Needed: the lower cover of a micro servo, which supports the control board and closes the case round the lead. Sizes in mm from the centre of the joint face, depths downward.

1. The case above is 13 × 28 with 1 mm walls. A rebate 0.8 high inside its rim reaches x ±6.0 and y -13.5.
2. Four screws at x ±4.8, y ±12.3: shank 1.6, head 3.0, seated 5.07 deep.
3. Board: 10.2 wide, y -12.5 to 11.8, underside 3.6 deep, notched round the screws. Its solder legs reach 0.9 lower. Feet press on it at x ±4.8, y 4.6 and 8.8.
4. At +y a rubber grommet, neck 5.4 wide and 3.4 high, must be squeezed by about 15% under the joint.
5. Depth available: 8 mm.
6. Dust, -10 to 60 °C. 100,000 a year.

The board sets the inside. It rests on ledges 3.6 mm below the joint, at the corners and under the four feet, so it is nipped there and can't hang on its solder. A well between the ledges goes 1.4 mm deeper and clears the legs by 0.5 mm.

The screw heads need their seats at 5.07 mm, while the well needs a floor below that. So the cover steps up at each end for the heads, and a pad between them reaches 5.8 mm deep, with a 0.8 mm floor.

PBT-GF30, injection moulded, suits the ledges, notch and screw holes, which all draw in one direction. The walls have 1° of draft. The sides of the grommet's notch, of the four ledges under the feet and of the recesses for the screw heads have 0.5°: upright, they would scrape along the steel for up to 2.9 mm as the part leaves the mould. So the notch narrows from 5.4 mm at the joint to 5.35 mm at its floor, which the rubber takes up.

The outline is 0.1 mm smaller a side than the case, so a slight mismatch doesn't stand proud. Tongues 0.5 mm thick enter the rebate with 0.1 mm of play and shield the long sides from dust. The grommet's notch is 2.9 mm deep, which squeezes the rubber by 0.5 mm.

The model, in build123d:

```python
"""Bottom cover. z = 0 is the pad's underside, and the joint face is at z = 5.8; Z_ sizes are heights above a floor 6.4 below the joint face."""

from math import radians, tan
from build123d import *

CASE_W, CASE_L, CASE_R = 13.0, 28.0, 1.0
WALL, ROOM_R = 1.0, 0.6
DRAFT = 0.5
Z_BASE = 0.6
Z_LOWER_SEAM = 6.4
Y_OUTPUT = 6.7
COVE_R = 0.3
SCREW_X, SCREW_Y = 4.8, 12.3
SCREW_HEAD_H = 1.33
SCREW_CLEAR_D = 1.75
POST_R = 1.6
SCREWS = [(x, y) for y in (-SCREW_Y, SCREW_Y) for x in (-SCREW_X, SCREW_X)]
Z_DECK = 18.8  # the underside of the deck in the case above, against which the motor stands
LIP_SIDE_L = 20.0
LIP_END_L = 5.0
INNER_RIB_T = 0.8
POT_RIB_PITCH = 4.2
BASE_INSET, BASE_DRAFT = 0.1, 1.0
HEAD_NOTCH_R, BASE_EDGE_R = 1.65, 0.3
PAD_L, WELL_L = 25.0, 23.2  # the pad between the screw heads, and the well inside it
Z_FLOOR, FLOOR_R, LEDGE_R, LEDGE_W = 1.4, 0.2, 2.4, 0.9
TONGUE_T = 0.5
TONGUE_H = 0.7
TONGUE_DRAFT = 4
MOTOR_L = 15.0
BOARD_T = 0.8
MOTOR_GAP = 0.2
Z_BOARD = Z_DECK - MOTOR_L - MOTOR_GAP - BOARD_T
GROMMET_W = 5.4
GROMMET_H = 2.9


def heights_from(origin):
    """Sketch planes at heights above the floor, for a piece whose own origin is at that height; way = -1 faces down."""
    return lambda z, way=1: Plane((0, 0, z - origin), x_dir=(way, 0, 0), z_dir=(0, 0, way))


def edges_at(builder, z, radius=None):
    """A part's edges that lie level at that height; with a radius, only the circles of that size."""
    level = [edge for edge in builder.edges() if all(abs((edge @ t).Z - z) < 1e-4 for t in (0, 0.4, 1))]
    return [edge for edge in level if radius is None or edge.geom_type == GeomType.CIRCLE and abs(edge.radius - radius) < 0.05]


def drafted(sketch, height, angle=DRAFT):
    """A level sketch drawn up by height (down, if negative); its walls lean in by the draft angle."""
    pull = (0, 0, 1 if height > 0 else -1)
    with BuildPart() as prism:
        extrude(sketch, abs(height), dir=pull)
        walls = [face for face in prism.faces() if abs(face.normal_at().Z) < 0.5]
        draft(walls, Plane(sketch.faces()[0].center(), z_dir=pull), angle)
    return prism.part


def corner_posts(radius):
    """The four corners of the case, each closed by an arc of that radius round its screw."""
    reach = 2 * CASE_R + 2 * radius
    with BuildSketch() as sketch:
        with GridLocations(2 * (SCREW_X - radius + reach), 2 * (SCREW_Y - radius + reach), 2, 2):
            RectangleRounded(2 * reach, 2 * reach, radius)
    return sketch.sketch


def room(width, y_from, y_to, post_radius=POST_R, corner=ROOM_R):
    """The plan of a shell's inside, clear of the screw posts."""
    posts = corner_posts(post_radius)
    with BuildSketch() as sketch:
        with Locations((0, (y_from + y_to) / 2)):
            Rectangle(width, y_to - y_from)
        add(posts, mode=Mode.SUBTRACT)
        on_walls = [v for v in sketch.vertices() if min(width / 2 - abs(v.X), v.Y - y_from, y_to - v.Y) < 1e-4]
        fillet(on_walls, corner)
    return sketch.sketch


def base_pad(width):
    """The bottom cover's underside, which stands proud between the steps at its ends and leaves room for the screw heads."""
    with BuildPart() as pad:
        with BuildSketch(heights_from(Z_BASE)(Z_LOWER_SEAM, -1)):
            Rectangle(width, PAD_L)
        extrude(amount=Z_LOWER_SEAM - Z_BASE, taper=BASE_DRAFT)
        fillet(pad.edges().group_by(Axis.Z)[0], BASE_EDGE_R)
        extrude(corner_posts(HEAD_NOTCH_R), Z_LOWER_SEAM - Z_BASE, dir=(0, 0, 1), taper=DRAFT, mode=Mode.SUBTRACT)
    return pad.part


at = heights_from(Z_BASE)
width, length = CASE_W - 2 * BASE_INSET, CASE_L - 2 * BASE_INSET
inner_w, inner_y = width - 2 * WALL, length / 2 - WALL
lean = (Z_LOWER_SEAM - Z_BOARD) * tan(radians(BASE_DRAFT))
with BuildPart() as cover:
    with BuildSketch(at(Z_LOWER_SEAM, -1)):
        RectangleRounded(width, length, CASE_R)
    extrude(amount=Z_LOWER_SEAM - SCREW_HEAD_H, taper=BASE_DRAFT)
    fillet(cover.edges().group_by(Axis.Z)[0], BASE_EDGE_R)
    add(base_pad(width))
    # the board's room, and a well below it that leaves ledges for the board at the corners and under the middle case's feet
    add(drafted(at(Z_LOWER_SEAM) * room(inner_w, -inner_y, inner_y, corner=COVE_R), Z_BOARD - Z_LOWER_SEAM, BASE_DRAFT), mode=Mode.SUBTRACT)
    add(drafted(at(Z_BOARD) * room(inner_w - 2 * lean, -WELL_L / 2, WELL_L / 2, LEDGE_R, COVE_R), Z_FLOOR - Z_BOARD, BASE_DRAFT), mode=Mode.SUBTRACT)
    fillet(edges_at(cover, Z_FLOOR - Z_BASE), FLOOR_R)
    with BuildSketch(at(Z_FLOOR)):
        with Locations((0, Y_OUTPUT)):
            with GridLocations(inner_w, POT_RIB_PITCH, 2, 2):
                Rectangle(2 * LEDGE_W - 2 * lean, INNER_RIB_T)
    extrude(amount=Z_BOARD - Z_FLOOR, taper=DRAFT)
    # tongues that enter the middle case
    with BuildSketch(at(Z_LOWER_SEAM)):
        with GridLocations(inner_w + TONGUE_T, 0, 2, 1):
            Rectangle(TONGUE_T, LIP_SIDE_L)
        with Locations((0, -inner_y - TONGUE_T / 2)):
            Rectangle(LIP_END_L, TONGUE_T)
    extrude(amount=TONGUE_H, taper=TONGUE_DRAFT)
    # the grommet's notch, widest at the joint
    with BuildSketch(at(Z_LOWER_SEAM, -1)):
        with Locations((0, inner_y + WALL / 2)):
            Rectangle(GROMMET_W, 2 * WALL)
    extrude(amount=GROMMET_H, taper=DRAFT, mode=Mode.SUBTRACT)
    with BuildSketch(at(Z_LOWER_SEAM, -1)):
        with Locations(*SCREWS):
            Circle(SCREW_CLEAR_D / 2 + (Z_LOWER_SEAM - SCREW_HEAD_H) * tan(radians(DRAFT)))
    extrude(amount=Z_LOWER_SEAM - SCREW_HEAD_H, taper=DRAFT, mode=Mode.SUBTRACT)

result = cover.part
```
